The top of our pump's rotor floats on magnets. The fixed magnets are rings, 23 mm outside and 15 inside, stacked on a post of bare 7075 aluminium. Disc springs push the stack up with 200 N. We need the part that holds it down and sets its height, 0.3 mm either way, after the pump is assembled.

Measure from the stack's top. Above it the post has an M15 x 1 thread. The rotor surrounds the post: magnets of 25 mm bore up to 0.25, a lip of 26 mm bore from there to 1.75, then a wider well up to its top at 10.9. It can stray about 0.2 mm sideways before a backup bearing catches it. The hub that carries the post begins at 13.9. A fitter will turn it through the inlet, with a hooked tool in the slit between rotor and hub. The magnets are brittle, the thread must run dry in high vacuum, and the setting has to stay. One per pump, 2,000 a year.

The slit for the tool decides the height. At 13 mm the nut's end stands 2.1 mm above the rotor's top, where a hook can catch it, and 0.9 mm below the hub, which allows for the 0.3 mm of setting.

Six notches, 4 mm wide and 2.5 mm deep, are milled in that end. With 1 mm of pitch, moving on by one notch shifts the magnets by 1/6 mm. They leave 2 mm of wall round the thread.

The nut is 24 mm across. It covers the magnet's whole face, so 200 N over 239 mm² presses the brittle ring with only 0.8 MPa, and it clears the rotor's lip by 1 mm. Its lower end stands in the bore of the rotor's magnets, where the gap is only 0.5 mm, still more than the 0.2 mm that the rotor can stray. The springs' push on the thread keeps the setting.

It is turned from 7075-T6, which does not disturb the magnets' field as magnetic steel would. Bare aluminium threads can seize when run dry on each other, so the nut is nickel plated.

The model, in build123d:

```python
"""Adjuster nut."""

from build123d import *

POST_R = 7.5
ADJUSTER_R = 12
ADJUSTER_H = 13
NOTCHES = 6


def profile(*points):
    """A closed (radius, height) outline, to be revolved about Z."""
    return Face(Wire.make_polygon([(r, 0, z) for r, z in points]))


def band(r0, r1, z0, z1):
    return profile((r0, z0), (r1, z0), (r1, z1), (r0, z1))


def make_ring(r0, r1, h):
    with BuildPart() as ring:
        revolve(band(r0, r1, 0, h))
    return ring.part


NOTCH_W, NOTCH_DEPTH, NOTCH_R = 4, 2.5, 11.5

with BuildPart() as nut:
    add(make_ring(POST_R, ADJUSTER_R, ADJUSTER_H))
    with BuildSketch(Plane.XY.offset(ADJUSTER_H)):
        with PolarLocations(NOTCH_R + 2, NOTCHES):
            SlotCenterToCenter(4, NOTCH_W)
    extrude(amount=-NOTCH_DEPTH, mode=Mode.SUBTRACT)

result = nut.part
```
